This is the pedestal between a robot arm's first joint and whatever it's bolted to. Heights are from the mounting face.

Below: four M8 screws at 45° and two 8 mm dowels at 0° and 180°, on a 132 mm circle. Above: the joint's output flange, 95.94 across, rests at 78. It has a hole for a 4 mm dowel at radius 43 and twelve M5 threads in its rim at 83.5, the first 15° from the dowel. A 2 mm band, 112 inside, covers these from 76.8 up; the housing above is 116 across.

Inside: a connector plate, 106 across and 3 thick, lies at 13 to 16 on two M4 screws, 121 apart at 90°, with ears 9 wide. Leads rise through the middle. A cover with a 133 opening drops over the foot to 31.

Load: 200 N m bending and 200 N m twist. There's no money for dies; 200 a year.

A hollow cone joins the wide bolt circle to the narrower joint. At this number, sand casting in A356 wastes far less than turning from solid, and only the fits and the cone are machined. The cavity narrows from 112 to 104 mm upward, so its core draws.

The flange is 149 mm across and 12 thick. Above it the cone runs from 140 to 116 mm and clears the cover by 0.4 mm a side. A sand casting can stray by more than that, so the cone is cast with 2 mm to spare and turned to size. Scallops 15 mm wide make room for the M8 heads and leave 3.2 mm of wall. Even if the whole wall were that thin, the bending would give about 6 N/mm² and the twist 3 in shear, which together count as 8.

One dowel has a round hole, the other a slot that points at it, so a small error in their spacing doesn't jam the foot. The 96 mm seat on top has an 8 mm wall for the twelve countersunk screws. Holes level with the flange's threads, at 83.5, don't pull it onto its floor, and their countersinks, 11.2 mm across, cut 0.1 mm into the rim's top edge at 89. So the holes lie 0.15 mm lower, at 83.35: each head bears on the upper side of its countersink and draws the flange down, and the screw keeps 0.1 mm of the 0.25 mm that its hole gives it all round. Pockets take the connector plate's ears, and a 3 mm groove down the cone marks zero.

The part in CadQuery (millimetres):

```python
"""Base foot."""

import math
import cadquery as cq


class Screws:
    """A circle of screws: its diameter, the angle of the first."""

    def __init__(self, circle, count, first, size, length):
        self.circle, self.count, self.first, self.size, self.length = circle, count, first, size, length


class Ring:
    def __init__(self, bore, d, z0, z1):
        self.bore, self.d, self.z0, self.z1 = bore, d, z0, z1


SHOULDER_HEIGHT = 152
PRESS = 0.02
LEAD_IN = 0.5
BARREL_D, PORT_Z, BAND = 116, 71, Ring(112, 116, -4.2, 8.5)
COLLAR, COLLAR_SCREWS = Ring(96, 112, -3, 8), Screws(112, 12, 15, 5, 16)
DOWEL, DOWEL_R, FACE_BORE = (4, 10), 43, 76
COLLAR_SCREWS_Z = 2.5
COLLAR_DRAW = 0.15  # the countersinks lie this much lower than the threads, so that the screws draw the flange down
FOOT_D, FOOT_FLANGE, FOOT_CONE_D, FOOT_CONE_Z, SCALLOP_D, ZERO_GROOVE = 149, 12, 140, 70, 15, (3, 30)  # groove: wide, from z
FOOT_HEIGHT = SHOULDER_HEIGHT - PORT_Z
FOOT_SCREWS, FOOT_DOWEL = Screws(132, 4, 45, 8, 20), (8, 16)  # the arm's base pattern: four M8 and two dowels on 132
DOWEL_SLOT = (FOOT_DOWEL[0] + 1, FOOT_DOWEL[0] + 0.02, FOOT_DOWEL[1] / 2 + 0.5)  # long, wide, deep: the foot has a hole for one dowel, and for the other a slot that points at it
ARM_SOCKET = Ring(0, 20, -22, 0)
SOCKET_PLATE, SOCKET_SCREWS, SOCKET_EAR = Ring(ARM_SOCKET.d + 0.5, 106, 13, 16), Screws(121, 2, 90, 4, 10), 9  # so far up in the foot that the arm can stand on the bench
PITCH = {2: 0.4, 2.5: 0.45, 3: 0.5, 4: 0.7, 5: 0.8, 6: 1, 8: 1.25, 12: 1.75}
CLEARANCE = {2.5: 2.9, 3: 3.4, 4: 4.5, 5: 5.5, 6: 6.6, 8: 9}


def polar(r, angle):
    return (r * math.cos(math.radians(angle)), r * math.sin(math.radians(angle)))


def angles(screws):
    return [screws.first + k * 360 / screws.count for k in range(screws.count)]


def spots(screws):
    return [polar(screws.circle / 2, angle) for angle in angles(screws)]


def blind_hole(d, depth, drill_d, drill_depth):
    """The cutter of a hole that goes up from z = 0 and ends in the drill's point."""
    return (
        cq.Workplane("XZ")
        .polyline([(0, -1), (d / 2, -1), (d / 2, depth), (drill_d / 2, depth),
                   (drill_d / 2, drill_depth), (0, drill_depth + 0.3 * drill_d)])
        .close()
        .revolve(360, (0, 0), (0, 1))
    )


def tapped(size, depth):
    """A blind thread runs one and a half pitches past a screw that enters by depth."""
    pitch = PITCH[size]
    depth = round(depth + 1.6 * pitch, 1)
    return blind_hole(size, depth, round((size - pitch) * 20) / 20, depth + 1.7 * pitch)


def reamed(d, depth):
    return blind_hole(d, depth, round((d - 0.2) * 20) / 20, depth + 0.6)


def countersunk(size, r, depth):
    """The cutter of a countersunk hole that goes in along x from radius r."""
    hole, wide = CLEARANCE[size] / 2, round(2.24 * size, 2) / 2
    return (
        cq.Workplane("XZ")
        .polyline([(r - depth, 0), (r - depth, hole), (r - wide + hole, hole),
                   (r + 0.5, wide + 0.5), (r + 0.5, 0)])
        .close()
        .revolve(360, (0, 0), (1, 0))
    )


def base_foot_body():
    z, c = FOOT_HEIGHT, COLLAR
    foot_r, barrel_r, bore_r = FOOT_D / 2, BARREL_D / 2, FACE_BORE / 2
    rim, top, floor = z + BAND.z0, z + c.z1, z + c.z0
    return (
        cq.Workplane("XZ")
        .polyline([
            (56, 0), (foot_r - LEAD_IN, 0), (foot_r, LEAD_IN),
            (foot_r, FOOT_FLANGE - 1), (foot_r - 1, FOOT_FLANGE),
            (FOOT_CONE_D / 2, FOOT_FLANGE), (barrel_r, FOOT_CONE_Z),
            (barrel_r, rim - LEAD_IN), (barrel_r - LEAD_IN, rim), (c.d / 2, rim),
            (c.d / 2, top), (c.bore / 2 + LEAD_IN, top), (c.bore / 2, top - LEAD_IN),
            (c.bore / 2, floor), (bore_r + LEAD_IN, floor), (bore_r, floor - LEAD_IN),
            (bore_r, z - 16), (52, z - 16),
        ])
        .close()
        .revolve(360, (0, 0), (0, 1))
        .edges()
        .filter(lambda e: e.geomType() == "CIRCLE" and abs(e.radius() - 52) < 0.01)
        .fillet(5)
    )


def zero_groove():
    """The ends of its middle line, just off the foot's cone."""
    slope = (FOOT_CONE_D - BARREL_D) / 2 / (FOOT_CONE_Z - FOOT_FLANGE)
    return [cq.Vector(BARREL_D / 2 + 0.5 + slope * (FOOT_CONE_Z - z), 0, z) for z in (ZERO_GROOVE[1], FOOT_CONE_Z)]


def make_base_foot():
    foot = base_foot_body()

    # pockets for the socket plate's ears
    ear = SOCKET_EAR + 1
    foot = foot.cut(
        cq.Workplane("XY")
        .slot2D(SOCKET_SCREWS.circle + ear, ear, SOCKET_SCREWS.first)
        .extrude(SOCKET_PLATE.z1)
    )
    foot = foot.cut(
        cq.Workplane("XY")
        .center(-FOOT_SCREWS.circle / 2, 0)
        .slot2D(*DOWEL_SLOT[:2])
        .extrude(DOWEL_SLOT[2])
    )

    # foot screws, with room for their heads
    foot = foot.cut(
        cq.Workplane("XY", origin=(0, 0, FOOT_FLANGE))
        .pushPoints(spots(FOOT_SCREWS))
        .circle(SCALLOP_D / 2)
        .extrude(FOOT_HEIGHT)
    )
    foot = foot.cut(
        cq.Workplane("XY", origin=(0, 0, -1))
        .pushPoints(spots(FOOT_SCREWS))
        .circle(CLEARANCE[FOOT_SCREWS.size] / 2)
        .extrude(FOOT_FLANGE + 2)
    )

    # zero groove, with round ends
    r, (low, high) = ZERO_GROOVE[0] / 2, zero_groove()
    length, diagonal = (high - low).Length, r * math.sqrt(0.5)
    foot = foot.cut(
        cq.Workplane(cq.Plane(origin=low, xDir=high - low, normal=(0, 1, 0)))
        .moveTo(-r, 0)
        .threePointArc((-diagonal, diagonal), (0, r))
        .lineTo(length, r)
        .threePointArc((length + diagonal, diagonal), (length + r, 0))
        .close()
        .revolve(360, (0, 0), (1, 0))
    )

    # collar: a dowel in its floor, and countersunk screws round it
    foot = foot.cut(
        reamed(DOWEL[0] - PRESS, DOWEL[1] / 2)
        .rotate((0, 0, 0), (1, 0, 0), 180)
        .translate((DOWEL_R, 0, FOOT_HEIGHT + COLLAR.z0))
    )
    screw_hole = countersunk(COLLAR_SCREWS.size, COLLAR.d / 2, (COLLAR.d - COLLAR.bore) / 2 + 0.3).translate(
        (0, 0, FOOT_HEIGHT - COLLAR_DRAW + COLLAR_SCREWS_Z)
    )
    for angle in angles(COLLAR_SCREWS):
        foot = foot.cut(screw_hole.rotate((0, 0, 0), (0, 0, 1), angle))

    # from below: the other dowel, and the socket plate's screws
    foot = foot.cut(reamed(*DOWEL_SLOT[1:]).translate((FOOT_SCREWS.circle / 2, 0, 0)))
    thread = tapped(SOCKET_SCREWS.size, SOCKET_SCREWS.length - SOCKET_PLATE.z1 + SOCKET_PLATE.z0)
    for x, y in spots(SOCKET_SCREWS):
        foot = foot.cut(thread.translate((x, y, SOCKET_PLATE.z1)))
    return foot


result = make_base_foot()
```
